To close the back of a robot's sensor head, we need 50 shells a year that a technician can remove from behind. Take the centre of the spine's rear face, level with the column's top edge, as datum: the spine is a 60 mm square tube that ends 76 mm up and has M4 threads 36 mm up, 16 mm either side, and the column's rear surface lies 15.3 mm behind it. The front shell ends 65 mm ahead of the datum, where it is 152 mm wide and its crown is about 101 mm up. It hangs on two M4 screws of its own, whose heads stand 4 mm proud of the spine's rear face, 64 mm up and 16 mm either side. A camera cable passes up beside the spine; there is no load but the shell's own weight and knocks.

The shell has to carry the front's outline on to the back without a step, so both are cut from one shape with a 0.3 mm seam between them. From the joint the crown falls 7° toward the rear and rounds over at 22 mm. Inside, it still clears the top of the spine by about 14 mm. The back stands 15 mm behind the spine, practically flush with the column.

Two 13 mm bosses reach from the back wall to the spine. Each is bored 8 mm from behind down to a 5 mm floor, so that M4 × 12 screws clamp the shell on the spine and a driver goes straight in. No screw has to reach the front shell, which stays in place when this one comes off.

PA12 printed in powder makes the closed, rounded shell with its inner bosses in one piece. It is sanded and painted white like the front.

CAD program (FreeCAD, mm):

```python
"""Head rear. The brief's datum lies at (0, -15, 424) here; y runs to the rear and z up."""

import math
import FreeCAD as App
import Part
from FreeCAD import Vector

WALL, SEAM = 2.5, 0.3
COLUMN_X = 76
COLUMN_PART = -80
COLUMN_Y1 = 0
COLUMN_Z1 = 424
RECESS_Y = -105
HEAD_Y, HEAD_Z, HEAD_R, HEAD_RIM, HORN_Z, HORN_X0, HORN_X1 = -135, 478, 53.5, 0.5, 552, 58, 70
HEAD_WIDEST, HEAD_NOSE_X = -65, 66
CORE = 60
CORE_Y = -45
CORE_Y1 = CORE_Y + CORE / 2
HEAD_BACK_SCREWS = [(-16, 460), (16, 460)]
X, Y, Z = Vector(1, 0, 0), Vector(0, 1, 0), Vector(0, 0, 1)
CLEARANCE = {2: 2.4, 2.2: 2.6, 2.5: 2.9, 2.9: 3.4, 3: 3.4, 4: 4.5, 5: 5.5}
FRONT = COLUMN_PART - 20  # the blank starts ahead of the parting plane


def at_y(y, spots):
    return [Vector(x, y, z) for x, z in spots]


def rod(spots, way, d, length):
    """Cylinders that start at the spots."""
    return Part.makeCompound([Part.makeCylinder(d / 2, length, spot, way) for spot in spots])


def block(x0, x1, y0, y1, z0, z1):
    return Part.makeBox(x1 - x0, y1 - y0, z1 - z0, Vector(x0, y0, z0))


def outline(corners):
    """A polygon's face; each corner is a point and its radius."""
    runs = []
    for i, (p, radius) in enumerate(corners):
        if not radius:
            runs.append((p, None, p))
            continue
        u = (corners[i - 1][0] - p).normalize()
        v = (corners[(i + 1) % len(corners)][0] - p).normalize()
        half = u.getAngle(v) / 2
        reach = radius / math.tan(half)
        middle = p + (u + v).normalize() * (radius / math.sin(half) - radius)
        runs.append((p + u * reach, middle, p + v * reach))
    edges = []
    for i, (start, middle, end) in enumerate(runs):
        if middle is not None:
            edges.append(Part.Arc(start, middle, end).toShape())
        edges.append(Part.LineSegment(end, runs[(i + 1) % len(runs)][0]).toShape())
    return Part.Face(Part.Wire(edges))


HEAD_SLANT = 7  # the crown falls toward the back


def head_side(r, wall):
    """The head's rear seen from the side: a crown that falls to the back."""
    slant = math.radians(HEAD_SLANT)
    crown = (HEAD_Y + r * math.sin(slant), HEAD_Z + r * math.cos(slant))
    back, x = COLUMN_Y1 - wall, -COLUMN_X - 1

    def on_crown(y):
        return Vector(x, y, crown[1] - (y - crown[0]) * math.tan(slant))

    return outline([
        (on_crown(FRONT), 0),
        (on_crown(back), 22 - wall),
        (Vector(x, back, HEAD_Z - r), 0),
        (Vector(x, FRONT, HEAD_Z - r), 0),
    ])


def head_plan(inset):
    """The head seen from above: its cheeks curve in toward the front."""
    front = HEAD_Y - HEAD_R - 2
    back = 2 * HEAD_WIDEST - front
    nose, widest = HEAD_NOSE_X - inset, COLUMN_X - inset
    a, b = Vector(-nose, front, 0), Vector(-nose, back, 0)
    c, d = Vector(nose, back, 0), Vector(nose, front, 0)
    return Part.Face(Part.Wire([
        Part.Arc(a, Vector(-widest, HEAD_WIDEST, 0), b).toShape(),
        Part.LineSegment(b, c).toShape(),
        Part.Arc(c, Vector(widest, HEAD_WIDEST, 0), d).toShape(),
        Part.LineSegment(d, a).toShape(),
    ]))


def head_body(r, wall, inset, blend):
    body = head_side(r, wall).extrude(X * (2 * COLUMN_X + 2))
    body = body.common(head_plan(inset).extrude(Z * (HORN_Z + 5)))
    if body.ShapeType != "Solid":
        body = body.Solids[0]
    rims = [e for e in body.Edges
            if abs(e.CenterOfMass.x) > HORN_X0 and e.CenterOfMass.y > FRONT + 0.1]
    return body.makeFillet(blend, rims)


def head_shell():
    skin = head_body(HEAD_R + HEAD_RIM, 0, 0, 10)
    room = head_body(HEAD_R - WALL, WALL, WALL + 1, 9)

    # the neck carries the column's section on
    side, back = COLUMN_X - 0.5, COLUMN_Y1 - 0.5
    neck = outline([
        (Vector(-side, back, COLUMN_Z1), 9.5),
        (Vector(side, back, COLUMN_Z1), 9.5),
        (Vector(side, back - 14.5, COLUMN_Z1), 0),
        (Vector(COLUMN_X + 4, FRONT, COLUMN_Z1), 0),
        (Vector(-COLUMN_X - 4, FRONT, COLUMN_Z1), 0),
        (Vector(-side, back - 14.5, COLUMN_Z1), 0),
    ]).extrude(Z * 14)
    neck = neck.common(head_plan(0.5).extrude(Z * (HORN_Z + 5)))
    head = skin.fuse(neck).removeSplitter()

    # the horns lean in
    x0, x1, z1 = COLUMN_X + 0.5, HORN_X1 - 2, HORN_Z + 3
    lean = math.atan2(x0 - x1, z1 - HEAD_Z)
    radius = math.hypot(x0 - x1, z1 - HEAD_Z) / (2 * math.sin(lean))
    for s in (-1, 1):
        start, end = Vector(s * x0, 5, HEAD_Z), Vector(s * x1, 5, z1)
        middle = Vector(s * (x0 - radius * (1 - math.cos(lean))), 5, HEAD_Z + radius * math.sin(lean))
        outer = [end, Vector(s * (COLUMN_X + 5), 5, z1), Vector(s * (COLUMN_X + 5), 5, HEAD_Z), start]
        profile = Part.Wire([Part.Arc(start, middle, end).toShape()] + Part.makePolygon(outer).Edges)
        head = head.cut(Part.Face(profile).extrude(Y * -200))

    # the hollow between the horns
    saddle = outline([
        (Vector(5 - HORN_X0, HEAD_R, 0), 14),
        (Vector(HORN_X0 - 5, HEAD_R, 0), 14),
        (Vector(HORN_X0 + 6, HEAD_R + 30, 0), 0),
        (Vector(-HORN_X0 - 6, HEAD_R + 30, 0), 0),
    ]).extrude(Z * -200)
    saddle.Placement = App.Placement(Vector(0, HEAD_Y, HEAD_Z), App.Rotation(X, 90 - HEAD_SLANT))
    head = head.cut(saddle)

    head = head.cut(room)
    return head.cut(block(8 - COLUMN_X, COLUMN_X - 8, RECESS_Y + WALL, COLUMN_Y1 - 6, COLUMN_Z1 - 1, COLUMN_Z1 + 14))


shell = head_shell()
rear = shell.common(block(-COLUMN_X - 1, COLUMN_X + 1, COLUMN_PART + SEAM, COLUMN_Y1 + 1, COLUMN_Z1 - 1, HORN_Z))
for post in rod(at_y(CORE_Y1, HEAD_BACK_SCREWS), Y, 13, COLUMN_Y1 - CORE_Y1 - 1).Solids:
    rear = rear.fuse(post)
rear = rear.removeSplitter()
rear = rear.cut(rod(at_y(CORE_Y1, HEAD_BACK_SCREWS), Y, CLEARANCE[4], 5))
rear = rear.cut(rod(at_y(CORE_Y1 + 5, HEAD_BACK_SCREWS), Y, 8, COLUMN_Y1 - CORE_Y1))

result = rear.removeSplitter()
Part.show(result)
```
